A cart's drive shafts have a universal joint at each end, and this is the fork that joins a joint to a gearbox shaft. All distances run from the centre of the joint's cross.

The cross is a bought 15 x 40 kit: 35 mm over its bare trunnions, which are 9 mm thick, with needle cups 15 mm across whose outer ends sit at 20 mm and are kept by 15 x 1 bore circlips. The cross has to go into the finished fork before its cups. The mating fork swings up to 25 degrees.

The gearbox shaft has an 18-tooth spline, module 1, 20 mm over its teeth. It ends 23 mm from the centre and has a 6.1 mm cross hole at 40 mm, through the middles of two opposite teeth; the gearbox itself begins at 58 mm. Torque peaks at 27.5 N m and reverses. The joint works in mud and wet grass. 8,000 are needed each year.

At 8,000 a year a forging pays: it gives the fork shape with little to cut away. Nothing is welded to it, so it can be C45.

The ears stand 25 mm apart and are 11.5 mm thick, so they surround the needles and still hold the circlip groove outside the cup. Each ear is 22 mm wide, which leaves 3.5 mm round the 15 mm hole. At peak each trunnion pushes with roughly 27,500 / 30 = 920 N, a light load for that section.

A cross 35 mm long won't pass a 25 mm gap straight. I mill a relief 4.5 mm deep inside each ear's tip, beyond the hole, so the cross can be tilted in. The throat is 22 mm deep for the mating fork's swing.

The hub is 32 mm across with a broached spline, and a 6.1 mm hole lines up with the shaft's. The spline turns the shaft; whatever goes through the hole only keeps the fork on.

CAD program (CadQuery, mm):

```python
"""End yoke."""

import math
import cadquery as cq


def sin(a):
    return math.sin(math.radians(a))


def cos(a):
    return math.cos(math.radians(a))


def tan(a):
    return math.tan(math.radians(a))


def polar(r, *angles, at=(0, 0)):
    return [(at[0] + r * cos(a), at[1] + r * sin(a)) for a in angles]


SPLINE_M = 1
SPLINE_TEETH = 18
SPLINE_BORE = 16
SPLINE_D = SPLINE_M * (SPLINE_TEETH + 2)
CUP_D = 15
CUP_TO = 20
EAR_GAP, EAR_R, YOKE_R, THROAT, THROAT_R = 25, 11, 24, 22, 8  # the ears enclose the cups' needles
RELIEF_D, RELIEF_DEEP = 12, 4.5  # in each ear's tip, where no torque bears, to swing the cross in
CUP_GROOVE = (15.7, 1.1)  # DIN 472 15 x 1
END_HUB_D, END_YOKE_L, YOKE_PIN_Z, YOKE_PIN_D = 32, 56, 40, 6.1  # the hole takes a spring pin of 6 or an M6 bolt


def section(points, corner, radius):
    """Half a section (r, z) with one corner rounded, revolved about z."""
    sketch = (
        cq.Sketch()
        .polygon(points + points[:1])
        .vertices(cq.NearestToPointSelector((*corner, 0)))
        .fillet(radius)
    )
    return cq.Workplane("XZ").placeSketch(sketch).revolve(360, (0, 0), (0, 1))


def involute(module, teeth, helix, backlash, radii):
    """(radius, half the tooth's angle) of a 20 degree involute tooth; radii in modules from the pitch circle."""
    pitch, angle = module * teeth / 2 / cos(helix), math.atan(tan(20) / cos(helix))
    inv = lambda a: math.tan(a) - a
    at_pitch = math.pi / 2 / teeth - backlash / 2 / pitch + inv(angle)
    return [(r, math.degrees(at_pitch - inv(math.acos(min(pitch * math.cos(angle) / r, 1))))) for r in (pitch + k * module for k in radii)]


SPLINE_FLANK = involute(SPLINE_M, SPLINE_TEETH, 0, -0.4, [-1.2]) + involute(SPLINE_M, SPLINE_TEETH, 0, -0.1, (-0.3, 0.4, 1.15))  # its tips clear the fillets at the roots of the shaft's teeth
SPLINE_HOLE = [polar(r, 360 * k / SPLINE_TEETH + side * half)[0] for k in range(SPLINE_TEETH) for side in (-1, 1) for r, half in SPLINE_FLANK[::-side]]


def cross_hole(d, z, length):
    """A hole's tool along x through the axis."""
    return cq.Workplane("YZ").center(0, z).circle(d / 2).extrude(length / 2, both=True)


ears = (
    cq.Workplane("YZ")
    .moveTo(-EAR_R, -40)
    .lineTo(-EAR_R, 0)
    .threePointArc((0, EAR_R), (EAR_R, 0))
    .lineTo(EAR_R, -40)
    .close()
    .extrude(30, both=True)
)
hub = section(
    [(0, -THROAT), (END_HUB_D / 2 - 6, -THROAT), (END_HUB_D / 2, -THROAT - 3), (END_HUB_D / 2, -END_YOKE_L), (0, -END_YOKE_L)],
    (END_HUB_D / 2, -THROAT - 3),
    3,
)
throat = (
    cq.Workplane("XY", origin=(0, 0, -THROAT))
    .box(EAR_GAP, 36, THROAT + 20, centered=(True, True, False))
    .edges("|Y and <Z")
    .fillet(THROAT_R)
)
yoke = (
    section([(0, 14), (YOKE_R, 14), (YOKE_R, -21), (END_HUB_D / 2 - 2, -33), (0, -33)], (YOKE_R, -21), 14)
    .intersect(ears)
    .union(hub)
    .cut(throat)
)

RELIEFS = polar(EAR_GAP / 2 + RELIEF_DEEP - RELIEF_D / 2, 0, 180)

reliefs = cq.Workplane("XY").pushPoints(RELIEFS).circle(RELIEF_D / 2).extrude(EAR_R + 1)
groove = cq.Workplane("YZ").workplane(offset=CUP_TO).circle(CUP_GROOVE[0] / 2).extrude(CUP_GROOVE[1])
yoke = yoke.cut(cross_hole(CUP_D, 0, 60)).cut(reliefs).cut(groove).cut(groove.mirror("YZ"))

END_YOKE_BORE = [(0, -THROAT + 1), (SPLINE_BORE / 2, -THROAT + 1), (SPLINE_BORE / 2, -END_YOKE_L + 3), (SPLINE_D / 2 + 1, -END_YOKE_L), (0, -END_YOKE_L)]

bore = cq.Workplane("XZ").polyline(END_YOKE_BORE).close().revolve(360, (0, 0), (0, 1))
spline = (
    cq.Workplane("XY", origin=(0, 0, -END_YOKE_L))
    .polyline(SPLINE_HOLE)
    .close()
    .extrude(END_YOKE_L - THROAT + 2)
)

result = yoke.cut(bore).cut(spline).cut(cross_hole(YOKE_PIN_D, -YOKE_PIN_Z, 40))
```
